A stabilised fork hangs on this arm, which tilts 6° each way at up to 5 Hz and takes 10 N up or sideways at tips 120 mm ahead of its axis, or 40 N straight back. From the middle of that axis, it straddles a hub 10 mm wide on a 2 x 16 pin, and swings sideways with that hub, 6° each way, about an upright pivot 7 behind; a pinion of 10 teeth, module 0.5, drives it from 15 behind at x 7.7 to 10.2, beside a bearing housing that ends at x 12; and a 2 x 6 magnet must stand upright 15 behind at x 14.3. Ahead, its neck meets stops 6.6 above and 3.3 below the axis and posts 4 across at x ±8.7, y 6.5; a seal's bead is clamped round it at 11.5; a hollow key, 12.4 x 10 narrowing to 10 x 7.4 outside, sits over it from 33 to 58 with a 1.6 mm screw at 52.5 and, from 48.8 on, a groove in its top that reaches down to 5.4 above the axis; and a 26 x 5.8 sensor board with a 1.2 cable lies inside, with no leak past the seal. Yearly need: 20,000.

Ten newtons at 120 mm make 1.2 N m, and the stops sit under 9 mm from the axis, so the root of the two legs is the critical place. I mould the arm in PA6-GF30, deepen that root with a gusset up to the neck's top, and blend it with R2.3 outside and R1 inside. An estimated 65 MPa in a sideways push remains to be tested.

The right leg carries five teeth of a 50-tooth wheel. A separate finger passes outside the bearing housing and holds the magnet. The neck is 9.4 wide and 7.4 high, and its four sides are the stop faces.

Ahead of it a shoulder stands at least 1 mm proud all round, so the seal's bead has an unbroken seat. Underneath, a 3.8 mm bulkhead closes the channel except for a drilled 1.6 hole; a well in front takes the resin that seals the cable. The spine then narrows to fit inside the key.

CAD program (build123d, mm):

```python
"""Arm. The middle of its tilt axis lies at (0, 55, -2.5); y runs ahead, toward the fork's tips, and z up."""

import functools
import math
from build123d import *

PITCH_Y, PITCH_Z = 55, -2.5
DRAFT = 1
BORE_DRAFT = 0.7
PLAY = 0.1  # at each end of the magnet, in its groove
SMALL_PILOT = 1.3
KEY_SCREW_L = 4.5
KEY_SCREW_Y = 107.5
MODULE, PRESSURE_ANGLE, SHIFT, BACKLASH, TOPPING = 0.5, 20, 0.42, 0.1, 0.15  # the sector takes the backlash, the pinion that drives it is topped
PINION_TEETH = 10
PITCH_TEETH = 50
PITCH_SECTOR_TEETH = 5
PITCH_MOTOR_Y = PITCH_Y - MODULE * (PINION_TEETH + PITCH_TEETH) / 2
PIN_L = 16
PIN_HOLE = 2.02
KNURL_D = 2.1
MAGNET_D, MAGNET_L, GLUE = 2, 6, 0.08
LUG_L = 7.9
LUG_W = 3.9
LUG_R = 1.2
PLATE = 1.5
HUB_D = 6.2
LEG_X = 5
YOKE_H, YOKE_HALF, YOKE_REAR, YOKE_FRONT, YOKE_GAP_Y = 4.4, 12.4, 47, 62, 58.5
ROOT_R, ROOT_ANGLE, CROTCH_R = 2.3, 65, 1  # the legs blend into the neck, outside just clear of the front posts
GUSSET_Y, GUSSET_LEAN = 56.5, 8  # from there a gusset rises to the neck's top; it leans back from the posts
LEG_INNER, SECTOR_X, SECTOR_W = 9.3, 7.6, 2.4  # the pinion's outer bearing stands between the sector and the finger
FINGER_T, FINGER_W, FINGER_Y, FINGER_FLOOR = 2.3, 4.9, 47.5, 0.8
CORE_OUT_D, CORE_OUT_AT = 2, (10.4, 49.2)  # in the root of both
HUB_Y = 66.5
BULKHEAD_Y, BULKHEAD_T = 65.3, 3.8  # under shoulder and bead the arm is closed, but for the cable's hole
SHOULDER = (11.4, -4.6, 4.9, 2)
NECK = [(61.5, 9.4, -4.6, 2.8, 1), (BULKHEAD_Y, 9.4, -4.6, 2.8, 1), (65.7, *SHOULDER), (HUB_Y, *SHOULDER)]
SPINE_ROOT, SPINE_KEY = (HUB_Y, 9.4, -3.3, 3.9, 1.5), (88.5, 9.4, -2.3, 3.9, 1.5)
SPINE_TIP = [(102.3, 8.3, -1.8, 3.3, 1.3), (103, 8.2, -1.8, 1.9, 1.3), (111.8, 7.4, -1.5, 1.8, 1.2)]  # it steps down under the key's groove
SPINE = [SPINE_ROOT, (76, *SPINE_ROOT[1:]), (86, *SPINE_KEY[1:]), SPINE_KEY, *SPINE_TIP]
CHANNEL_W, CHANNEL_Z, CHANNEL_END, CABLE_WAY_W = 6, -0.5, 104.3, 4
CABLE_HOLE, CABLE_Z = 1.6, 1.3
CABLE_MOUTH_W, CABLE_MOUTH_L = 7, 2  # the channel flares where the cable leaves it
WELL_Y = BULKHEAD_Y + BULKHEAD_T
WELL_W = 5
WELL_L = 3
COVER_Y = 72.6
SENSOR_Y = 78
SENSOR_L = 26
SENSOR_Z = 0
DOWN = (0, 0, -1)
ON_FLOOR = (Align.CENTER, Align.CENTER, Align.MIN)


def tan(degrees):
    return math.tan(math.radians(degrees))


def both_sides(points):
    """A right half outline and its mirror image."""
    return [*points, *((-x, y) for x, y in points[::-1] if x)]


def taper(d, tip, root, draft=DRAFT):
    """An upright boss or core pin, d across at its tip, that grows toward its root."""
    h = abs(root - tip)
    return Solid.make_cone(d / 2, d / 2 + h * tan(draft), h, Plane((0, 0, tip), z_dir=(0, 0, root - tip)))


def bar(rows, grow=0):
    """A solid along y through rounded rectangles, from rows such as the arm's."""
    with BuildPart() as solid:
        for y, width, low, high, corner in rows:
            with BuildSketch(Plane.XZ.offset(-y)), Locations((0, (low + high) / 2)):
                RectangleRounded(width + 2 * grow, high - low + 2 * grow, corner + grow)
        loft(ruled=True)
    return solid.part


def gear_face(teeth, shift, count=None):
    """Involute teeth with a tooth on +x: a whole wheel, or a sector of some teeth that is closed at its centre."""
    angle, pitch_r = math.radians(PRESSURE_ANGLE), MODULE * teeth / 2
    base_r, tip_r, root_r = pitch_r * math.cos(angle), pitch_r + MODULE * (1 + shift - (0 if count else TOPPING)), pitch_r - MODULE * (1.25 - shift)
    involute = lambda a: math.tan(a) - a
    thickness = MODULE * (math.pi / 2 + 2 * shift * math.tan(angle)) - (BACKLASH if count else 0)
    half = lambda r: thickness / (2 * pitch_r) + involute(angle) - involute(math.acos(min(base_r / r, 1)))
    polar = lambda r, a: (r * math.cos(a), r * math.sin(a))
    radii, step = [root_r + (tip_r - root_r) * k / 6 for k in range(7)], 2 * math.pi / teeth
    middles = [step * (k - (count - 1) / 2) for k in range(count)] if count else [step * k for k in range(teeth)]
    with BuildSketch() as face:
        with BuildLine():
            for middle in middles:
                rise = Spline(*[polar(r, middle - half(r)) for r in radii])
                fall = Spline(*[polar(r, middle + half(r)) for r in radii[::-1]])
                ThreePointArc(rise @ 1, polar(tip_r, middle), fall @ 0)
                if not count or middle != middles[-1]:
                    ThreePointArc(fall @ 1, polar(root_r, middle + step / 2), polar(root_r, middle + step - half(root_r)))
            if count:
                Polyline(fall @ 1, (0, 0), polar(root_r, middles[0] - half(root_r)))
        make_face()
    return face.sketch


def magnet_groove():
    """The seat of a rod that lies along x. It is open toward +z."""
    with BuildPart() as groove:
        with BuildSketch(Plane.YZ):
            Circle(MAGNET_D / 2 + GLUE)
            Rectangle(MAGNET_D + 2 * GLUE, MAGNET_D, align=(Align.CENTER, Align.MIN))
        extrude(amount=MAGNET_L / 2 + PLAY, both=True)
    return groove.part


PITCH_MAGNET_PLACE = Plane((YOKE_HALF + FINGER_FLOOR + GLUE + MAGNET_D / 2, PITCH_MOTOR_Y, PITCH_Z), x_dir=(0, 0, 1), z_dir=(1, 0, 0)).location
SENSOR_PADS = (SENSOR_Y + 7, SENSOR_Y + SENSOR_L - 3)


@functools.cache
def make_arm(ream_stock=0):
    side = Plane((SECTOR_X, PITCH_Y, PITCH_Z), x_dir=(0, -1, 0), z_dir=(1, 0, 0))
    reach = PITCH_Y - PITCH_MOTOR_Y
    yoke_top, (neck_y, neck_w, _, neck_top, _) = PITCH_Z + YOKE_H / 2, NECK[0]
    with BuildPart() as arm:
        with BuildSketch(Plane.XY.offset(yoke_top)) as yoke:
            with BuildLine():
                root = JernArc((neck_w / 2, YOKE_FRONT), (0, -1), ROOT_R, ROOT_ANGLE)
                outer = Spline(root @ 1, (LEG_X + 3.8, PITCH_Y + 2.4), (YOKE_HALF - 0.8, PITCH_Y - 1.6), (YOKE_HALF, YOKE_REAR + 3), tangents=(root % 1, (0, -1)))
                Polyline(outer @ 1, (YOKE_HALF, YOKE_REAR), (0, YOKE_REAR))
                Line(root @ 0, (0, YOKE_FRONT))
                mirror(about=Plane.YZ)
            make_face()
        extrude(amount=YOKE_H, dir=(0, -tan(GUSSET_LEAN), 1))  # gusset: it deepens the legs' root, which carries what the stops take
        with BuildSketch(Plane.YZ):
            Polygon((GUSSET_Y, yoke_top), (YOKE_FRONT, yoke_top), (YOKE_FRONT, neck_top), (neck_y, neck_top), align=None)
        extrude(amount=YOKE_HALF, both=True, mode=Mode.INTERSECT)
        extrude(yoke.sketch, amount=YOKE_H, dir=DOWN)
        with BuildSketch(Plane.XY.offset(yoke_top)) as gap:  # between the legs
            Polygon(*both_sides([(LEG_INNER, YOKE_REAR), (LEG_INNER, YOKE_REAR + 3), (LEG_X, PITCH_Y - 2.4), (LEG_X, YOKE_GAP_Y)]), align=None)
            fillet(gap.vertices().group_by(Axis.Y)[-1], CROTCH_R)
            with Locations((SECTOR_X, YOKE_REAR)):  # root of the sector
                Rectangle(SECTOR_W, PITCH_Y - YOKE_REAR - 3, align=Align.MIN, mode=Mode.SUBTRACT)
        extrude(amount=YOKE_H, both=True, mode=Mode.SUBTRACT)
        with BuildSketch(side):  # pitch sector
            add(gear_face(PITCH_TEETH, -SHIFT, PITCH_SECTOR_TEETH))
            Rectangle(2 * (PITCH_Y - YOKE_REAR - 2), reach, mode=Mode.SUBTRACT)
        extrude(amount=SECTOR_W)
        with BuildSketch(side.offset(YOKE_HALF - SECTOR_X)):  # finger that carries the magnet past the pinion
            with Locations(((PITCH_Y - FINGER_Y + reach - 1) / 2, 0)):
                SlotOverall(FINGER_Y - PITCH_MOTOR_Y + FINGER_W - 1, FINGER_W)
            with Locations((reach, 0)):
                RectangleRounded(LUG_W, LUG_L, LUG_R)
        extrude(amount=FINGER_T)
        with Locations(PITCH_MAGNET_PLACE):
            add(magnet_groove(), mode=Mode.SUBTRACT)
        with Locations(CORE_OUT_AT):
            add(taper(CORE_OUT_D, PITCH_Z - YOKE_H / 2 + PLATE, PITCH_Z + YOKE_H), mode=Mode.SUBTRACT)
        add(bar(NECK))  # its sides are the yaw stops, its top and bottom the pitch stops
        add(bar(SPINE))
        with BuildSketch(Plane.XY.offset(CHANNEL_Z)):  # channel for the cable and the sensor board
            Polygon(*both_sides([(CABLE_MOUTH_W / 2, YOKE_GAP_Y - 0.1), (CABLE_WAY_W / 2, YOKE_GAP_Y + CABLE_MOUTH_L), (CABLE_WAY_W / 2, COVER_Y + 2),
                                 (CHANNEL_W / 2, SENSOR_Y - 1), (CHANNEL_W / 2, CHANNEL_END)]), align=None)
            with Locations((0, WELL_Y)):
                Rectangle(WELL_W, WELL_L, align=(Align.CENTER, Align.MIN))
                Rectangle(WELL_W, BULKHEAD_T, align=(Align.CENTER, Align.MAX), mode=Mode.SUBTRACT)
        extrude(amount=HUB_D, taper=-BORE_DRAFT, mode=Mode.SUBTRACT)
        if not ream_stock:  # the cable's hole is drilled
            with Locations(Location((0, WELL_Y - BULKHEAD_T / 2, CABLE_Z), (90, 0, 0))):
                Cylinder(CABLE_HOLE / 2, BULKHEAD_T + 1, mode=Mode.SUBTRACT)
        with Locations(*[(0, y, CHANNEL_Z) for y in SENSOR_PADS]):
            Box(CHANNEL_W - 2, 3, SENSOR_Z - CHANNEL_Z, align=ON_FLOOR)
        with Locations((0, KEY_SCREW_Y, 0)):
            Cylinder(SMALL_PILOT / 2, 2 * KEY_SCREW_L, mode=Mode.SUBTRACT)
        with Locations(Location((0, PITCH_Y, PITCH_Z), (0, 90, 0))):
            Cylinder((PIN_HOLE - ream_stock) / 2, 2 * YOKE_HALF, mode=Mode.SUBTRACT)
            add([taper(KNURL_D + 0.2, way * PIN_L / 2, way * YOKE_HALF, 5) for way in (-1, 1)], mode=Mode.SUBTRACT)  # lead-ins
    return arm.part


result = make_arm()
```
